Please design the black cover over a gripper's linkage. Datum: centre of its rim, Z up.

It stands on a ring 23.8 x 13.8 mm with crowned ends and a 20.4 x 11.8 mm opening, 2 mm deep. At each end of the ring a tongue 3 mm wide rises to Z 2.4; its underside, at Z −0.8, overhangs the opening from X 8.85 to 10.2 and is there to hold you. Inside stand two metal cheeks, 17.5 mm long and 11.6 mm over both, up to Z 10.5.

Between them, jaw hubs of 5.8 mm radius and 2.92 mm thickness turn about X ±6, Z 6.7. The jaws' necks, equally thick, swing from 2.4° inwards of upright to straight out. A fork 8.45 x 6.4 mm rises to Z 11.9, and 0.3 mm more on a hard stop.

No screws, and no slides in the mould. The cap goes on last, with the jaws open. 8,000 a year.

The cap guards the linkage and bears no working load, so it is a thin PA6 moulding drawn straight along Z. It is 13.3 mm high with a shallow dome. The walls are 0.9 mm, and the roof is thinned to 0.7 mm to clear the raised fork. Over the hubs it tapers further, to 0.3 mm at the slots' inner ends.

Two slots, 3.2 mm wide at the rim, run up through the ends and the roof for the jaws' necks. Ribs line them and locate the cap on the cheeks' ends.

These ribs run on below the rim as four hooks. Their 0.5 mm barbs face each other and catch under the tongues with 0.1 mm of play. A slit beside each hook frees it from the end wall so that it can bend. The barbs lie under the open slots, so mould steel reaches them from above and no slide is needed.

Four keys drop 1.5 mm inside the ring and stop the long walls from spreading. Half a degree of draft lets the part leave the mould.

CAD program (CadQuery, mm):

```python
"""Cap."""

from math import radians, sqrt, tan
import cadquery as cq

WIDTH, DEPTH = 24, 14
SIDE_R = 36  # crown of the narrow sides
EDGE = 0.2  # edge break
DRAFT = 0.5
MOULD_PLAY = 0.2  # across moulded diameters
PIVOT_X, PIVOT_Z = 6, 39.5
BODY_H = 30.8
NECK_L = 17.5
NECK_W = 11.6
CATCH_W = 1.3
NECK_Y = NECK_W / 2
HUB_R = 5.8
COVER_INSET = 0.1
COVER_WALL, CAP_ROOF = 0.9, 0.7  # the roof is thinner, to clear the raised fork
BAND_H, COVER_PLAY = 2, MOULD_PLAY / 2
TONGUE_TOP = 4.4
CAP_Z = BODY_H + BAND_H
CAP_H, CAP_ARCH_X, CAP_ARCH_Y = 13.3, 32, 22  # height, and the dome's two radii
CAP_BLEND = (5.7, 1.4)  # radius between dome and side, at the slot and at the broad face
CAP_EDGE_R = 0.5
CAP_SLOT_W, CAP_SLOT_FROM = 3.2, 4.9
CAP_RIB_T, CAP_RIB_X = 0.7, NECK_L / 2 + COVER_PLAY  # ribs and tongues reach in to the cheeks' ends
BARB_H, BARB_LAND, SNAP_PLAY = 0.5, 0.3, 0.1  # the cap snaps under the tongues
BAND_OPENING_L = 20.4
BAND_CATCH = CATCH_W - SNAP_PLAY  # underside of the tongues, up from the foot of the band, which is the ring under the cap
HOOK_DROP, HOOK_TO = BAND_H - SNAP_PLAY, BAND_OPENING_L / 2 - COVER_PLAY  # four hooks hang from the cap's ribs
HOOK_CATCH = BAND_CATCH - SNAP_PLAY - BAND_H
KEY_W, KEY_DROP = 1.4, 1.5  # four keys stand inside the band, and keep the cap's walls from spreading


def sag(offset, radius):
    """How far an arc falls away from its crown at that offset."""
    return radius - sqrt(radius**2 - offset**2)


def cap_section(y, wall, roof):
    """The cap across its broad face at depth y: leaning sides, blended into the dome."""
    half = WIDTH / 2 - COVER_INSET - sag(y, SIDE_R) - wall
    crown = CAP_H - sag(y, CAP_ARCH_Y) - roof
    along = (sqrt(y**2 + 1) - CAP_SLOT_W / 2) / (DEPTH / 2 - CAP_SLOT_W / 2)
    blend = CAP_BLEND[0] + (CAP_BLEND[1] - CAP_BLEND[0]) * along - wall / 2
    lean = tan(radians(DRAFT))
    foot, top = half + lean, half - CAP_H * lean
    shoulder = crown - sag(top, CAP_ARCH_X)
    outline = (
        cq.Workplane("XZ", origin=(0, y, 0))
        .moveTo(top, shoulder)
        .threePointArc((0, crown), (-top, shoulder))
        .lineTo(-foot, -1)
        .lineTo(foot, -1)
        .close()
    )
    section = cq.Face.makeFromWires(outline.val())
    shoulders = [v for v in section.Vertices() if v.Z > 0]
    return section.fillet2D(blend, shoulders).outerWire()


def cap_body(wall=0, roof=0):
    """The cap as a solid; with wall and roof, the room inside it."""
    half = DEPTH / 2 - COVER_INSET - wall
    lean = 2 * CAP_H * tan(radians(DRAFT))
    dome = cq.Solid.makeLoft([cap_section((half + EDGE) * k / 4, wall, roof) for k in range(-4, 5)])
    faces = (
        cq.Workplane("YZ")
        .polyline([(-half, 0), (half, 0), (half - lean, 2 * CAP_H), (lean - half, 2 * CAP_H)])
        .close()
        .extrude(WIDTH, both=True)
    )
    return (
        cq.Workplane(obj=dome)
        .intersect(faces)
        .edges()
        .filter(lambda e: abs(e.Center().y) > half - EDGE and e.Center().z > 1)
        .fillet(CAP_EDGE_R)
    )


def rib_foot():
    """Where the ribs' drafted inner edges reach the cap's rim."""
    return CAP_RIB_X + CAP_H * tan(radians(DRAFT))


def cap_barbs():
    """The barbs of the four hooks, which face each other under the jaw slots: a ramp below, a land, and a square catch on top."""
    wall, catch = CAP_SLOT_W / 2, HOOK_CATCH + HOOK_DROP
    return (
        cq.Workplane("YZ", origin=(rib_foot(), 0, -HOOK_DROP))
        .polyline([(wall, 0), (wall, catch), (wall - BARB_H, catch), (wall - BARB_H, catch - BARB_LAND)])
        .close()
        .extrude(HOOK_TO - rib_foot())
        .mirror("XZ", union=True)
        .mirror("YZ", union=True)
    )


def cap_slots():
    """The two jaw slots, which widen from the rim upwards by their draft."""
    plan = cq.Sketch().rect(WIDTH / 2, CAP_SLOT_W).vertices().fillet(EDGE)
    return (
        cq.Workplane("XY", origin=(CAP_SLOT_FROM + WIDTH / 4, 0, 0))
        .placeSketch(plan)
        .extrude(CAP_H + 1, taper=-DRAFT)
        .mirror("YZ", union=True)
    )


def cap_openings():
    """The jaw slots, and the room that the hubs take under the roof."""
    r, z = HUB_R + MOULD_PLAY, PIVOT_Z - CAP_Z
    mid = r * sqrt(0.5)
    hubs = (
        cq.Workplane("XZ")
        .moveTo(-PIVOT_X, z - r)
        .lineTo(PIVOT_X, z - r)
        .lineTo(PIVOT_X, z + r)
        .threePointArc((PIVOT_X - mid, z + mid), (PIVOT_X - r, z))
        .threePointArc((mid - PIVOT_X, z + mid), (-PIVOT_X, z + r))
        .close()
        .extrude(CAP_SLOT_W / 2, both=True)
    )
    return cap_slots().union(hubs)


def cap_rib(y, length, width):
    """One rib from the rim up, which widens by its draft and keeps its corners sharp."""
    spread = 2 * CAP_H * tan(radians(DRAFT))
    return (
        cq.Workplane("XY", origin=(rib_foot() + length / 2, y + width / 2, 0))
        .rect(length, width)
        .workplane(offset=CAP_H)
        .rect(length + spread, width + spread)
        .loft(ruled=True)
    )


def cap_ribs():
    """Ribs line the jaw slots and run on into the hooks; a rib in each corner carries a key. All locate the cap on the cheeks' ends."""
    slot, key = CAP_SLOT_W / 2, NECK_Y - KEY_W
    slot_rib = cap_rib(slot, WIDTH / 2 - rib_foot(), CAP_RIB_T)
    key_rib = cap_rib(key, CAP_RIB_T, DEPTH / 2 - key)
    # A slit, hidden by the tongue, frees each hook from the end wall
    slit = cq.Workplane("XY", origin=(HOOK_TO, 0, 0)).box(
        WIDTH, 2 * (slot + 2 * CAP_RIB_T), TONGUE_TOP - BAND_H, centered=(False, True, False)
    )
    return slot_rib.cut(slit).union(key_rib).mirror("XZ", union=True).mirror("YZ", union=True)


def cap_feet():
    """What stands below the cap's rim: the hooks' lower ends and the keys."""
    key = (
        cq.Workplane("XY", origin=(rib_foot(), NECK_Y - KEY_W, -KEY_DROP))
        .box(CAP_RIB_T, KEY_W, KEY_DROP, centered=False)
        .edges("<Z and >Y")
        .chamfer(BARB_H)
    )
    hook = cq.Workplane("XY", origin=(rib_foot(), CAP_SLOT_W / 2, -HOOK_DROP)).box(
        HOOK_TO - rib_foot(), CAP_RIB_T, HOOK_DROP, centered=False
    )
    return key.union(hook).mirror("XZ", union=True).mirror("YZ", union=True).union(cap_barbs())


def cap_room():
    """All that is hollow under the cap."""
    return cap_body(COVER_WALL, CAP_ROOF).cut(cap_ribs())


result = cap_body().cut(cap_room()).cut(cap_openings()).union(cap_feet())
```
